- Drives a gripper's stem both ways on air up to 7 bar: 528 N up, 422 N down. 1,500 a year.
- Datum: on the axis, at the upper stop, z up.
- Cylinder: 32 mm bore, floor at z −19.6; stroke 5.7 mm.
- Stem above: counterbore 13 mm wide to z 3.5, then M12 × 1 to z 11.5. An O-ring 10.5 × 1.5 seals it.
- Fixed tube, 7.98 mm, through the middle.
- Bought rings to carry: piston seal 32 × 24 × 3.2, split wear ring 32 × 29 × 2.5, flexible magnet 31.4 × 24 × 2 (neodymium bonded in NBR, so that it stretches over the piston), tube seal 8 × 11 × 2.
- A rubber buffer ring, 1.5 mm thick and 19.4 mm inside, sits on top and must be squeezed by 0.3 mm at the stop.
- Switches outside are 22 mm long and sense 6 mm below their upper end; they must end above z −27 in both positions.

The stops leave 19.6 − 5.7 = 13.9 mm for the piston, and four rings have to share it. All grooves are turned, in 6061-T6 bar that is then hard anodised.

The magnet sits highest, its groove starting at z −4.3. With the piston down, the lower switch then ends about 2 mm above its limit. The wear ring sits lowest, far from the stem's own guide, so the pair resists tilting best. The piston seal lies between them, and the tube seal inside at the level of the wear ring.

A 20 mm boss, 1.2 mm high, centres the buffer and lets it stand 0.3 mm proud. A 0.5 mm heel below keeps the underside off the floor, so that air can spread under it.

The hollow nose screws into the stem behind a 12.94 mm pilot. It is weakest at its 10.6 mm relief round the 8.3 mm bore: 422 N / 34 mm² = 12 MPa from the air, on top of the tightening. Two holes in the underside take a pin spanner.

The part in FreeCAD (millimetres):

```python
"""Piston."""

import math
import FreeCAD as App
import Part
from FreeCAD import Vector

EDGE = 0.3  # general chamfer
DRILL_POINT = 140
BORE_D = 32
STEM_THREAD = 12
GLAND_D = 13  # takes the piston's pilot and the stem O-ring
SLEEVE_BORE_D = 8.3  # stem and piston slide clear of the fixed tube
PISTON_PLAY, PISTON_T = 0.3, 12.2
BOSS_D, BOSS_H = 20, 1.2
HEEL_D, HEEL_H = 14, 0.5
PILOT_H, PILOT_PLAY, NOSE_L = 1.5, 0.06, 10.5  # the hollow nose that screws into the stem
RELIEF_D, RELIEF_W = 10.6, 2  # thread relief, which seats the stem O-ring
SEAL_GROOVE_D, SEAL_GROOVE_W, SEAL_GROOVE_Z = 24, 3.5, -8.8
MAGNET_GROOVE_D, MAGNET_GROOVE_W, MAGNET_GROOVE_Z = 24, 2.1, -4.3  # high, so that both switches end above z -27
WEAR_GROOVE_D, WEAR_GROOVE_W, WEAR_GROOVE_Z = 28.95, 2.6, -12.4  # low, far from the stem's guide; 1.5 from the bore once anodised
TUBE_GROOVE_D, TUBE_GROOVE_W, TUBE_GROOVE_Z = 11, 2.5, -12.4  # JIS B 2406 groove P8
SPANNER_D, SPANNER_DEPTH, SPANNER_CIRCLE, SPANNER_ANGLES = 2.5, 3, 18, (0, 180)
PISTON_L = BOSS_H + PISTON_T + HEEL_H
GLAND_DEPTH = PILOT_H + RELIEF_W


def polar(radius, angle, z=0):
    return Vector(radius * math.cos(math.radians(angle)), radius * math.sin(math.radians(angle)), z)


def point_length(d, point=DRILL_POINT):
    return d / 2 / math.tan(math.radians(point / 2))


def from_below(radius, angles, z=0):
    """Mouths of holes that are drilled upward."""
    return [App.Placement(polar(radius, angle, z), App.Rotation(Vector(1, 0, 0), 180)) for angle in angles]


def turned(*outline):
    """A solid of revolution from (radius, z) corners."""
    points = [Vector(radius, 0, z) for radius, z in outline]
    face = Part.Face(Part.makePolygon(points + points[:1]))
    return face.revolve(Vector(0, 0, 0), Vector(0, 0, 1), 360)


def ring(inner_d, outer_d, z, width):
    return turned((inner_d / 2, z), (outer_d / 2, z), (outer_d / 2, z + width), (inner_d / 2, z + width))


def drilled(d, depth, point=DRILL_POINT):
    """A drilled hole below z = 0, with its point."""
    return turned((0, 0), (d / 2, 0), (d / 2, -depth), (0, -depth - point_length(d, point)))


r, way, pilot = (BORE_D - PISTON_PLAY) / 2, SLEEVE_BORE_D / 2, (GLAND_D - PILOT_PLAY) / 2
crown, under, thread, relief = -BOSS_H, -BOSS_H - PISTON_T, STEM_THREAD / 2, RELIEF_D / 2
piston = turned((way, EDGE - PISTON_L), (way + EDGE, -PISTON_L), (HEEL_D / 2, -PISTON_L), (HEEL_D / 2, under),
                (r - EDGE, under), (r, under + EDGE), (r, crown - EDGE), (r - EDGE, crown),
                (BOSS_D / 2, crown), (BOSS_D / 2, 0), (pilot, 0), (pilot, PILOT_H), (relief, PILOT_H), (relief, GLAND_DEPTH),
                (thread, GLAND_DEPTH), (thread, NOSE_L - thread + relief), (relief, NOSE_L), (way + EDGE, NOSE_L), (way, NOSE_L - EDGE))
piston = piston.cut(ring(MAGNET_GROOVE_D, BORE_D, MAGNET_GROOVE_Z, MAGNET_GROOVE_W))
piston = piston.cut(ring(SEAL_GROOVE_D, BORE_D, SEAL_GROOVE_Z, SEAL_GROOVE_W))
piston = piston.cut(ring(WEAR_GROOVE_D, BORE_D, WEAR_GROOVE_Z, WEAR_GROOVE_W))
piston = piston.cut(Part.makeCylinder(TUBE_GROOVE_D / 2, TUBE_GROOVE_W, Vector(0, 0, TUBE_GROOVE_Z)))
# for the pin spanner that tightens it in the stem
for mouth in from_below(SPANNER_CIRCLE / 2, SPANNER_ANGLES, under):
    piston = piston.cut(drilled(SPANNER_D, SPANNER_DEPTH).transformed(mouth.toMatrix()))

result = piston
Part.show(result)
```
